A small servo motor that turns a robot's welding torch needs at least 0.15 kg cm² of extra inertia on its shaft. The place for it is the hub of the motor's belt pulley, 15.97 mm across, which runs from 4 to 20 mm from the motor's flange and ends at the pulley's own 24.7 mm flange. Fixing screws on the motor stand up to 7 mm from the flange, and the space round the hub is 60 mm across. The shaft turns at up to 4,340 rpm, and the motor gives at most 1 N m. The space is dry and closed. Each robot has one such motor, and 3,000 robots are built a year.

Inertia grows with the fourth power of diameter, so a wide, short ring in steel does the job in the 13 mm between screw heads and pulley flange. At 40 mm across and 9.5 mm long it weighs 78 g and has ½ × 0.078 × (2.0² + 0.8²) = 0.18 kg cm². It rests against the pulley's flange and clears the screw heads by 3.5 mm.

The 16 mm bore slides on the hub and is bonded with retaining compound. If the bond had to pass the motor's whole 1 N m, the shear on its 427 mm² would be 0.29 N/mm², so a key or a set screw is not needed, and neither would help the balance.

Nothing on it runs against another part. Free-cutting steel 11SMnPb30, turned in two chuckings with 0.5 mm chamfers, is enough.

The part in CadQuery (millimetres):

```python
"""Flywheel: z = 0 in the middle of the pulley's belt, 25.5 mm from the motor's flange, and z points away from the motor."""

import cadquery as cq

PULLEY_HALF = 3.5
PULLEY_HUB = 16

# on the hub of the motor's pulley
result = (
    cq.Workplane("XY", origin=(0, 0, -15))
    .circle(40 / 2)
    .circle(PULLEY_HUB / 2)
    .extrude(15 - PULLEY_HALF - 2)
    .edges("%CIRCLE")
    .chamfer(0.5)
)
```
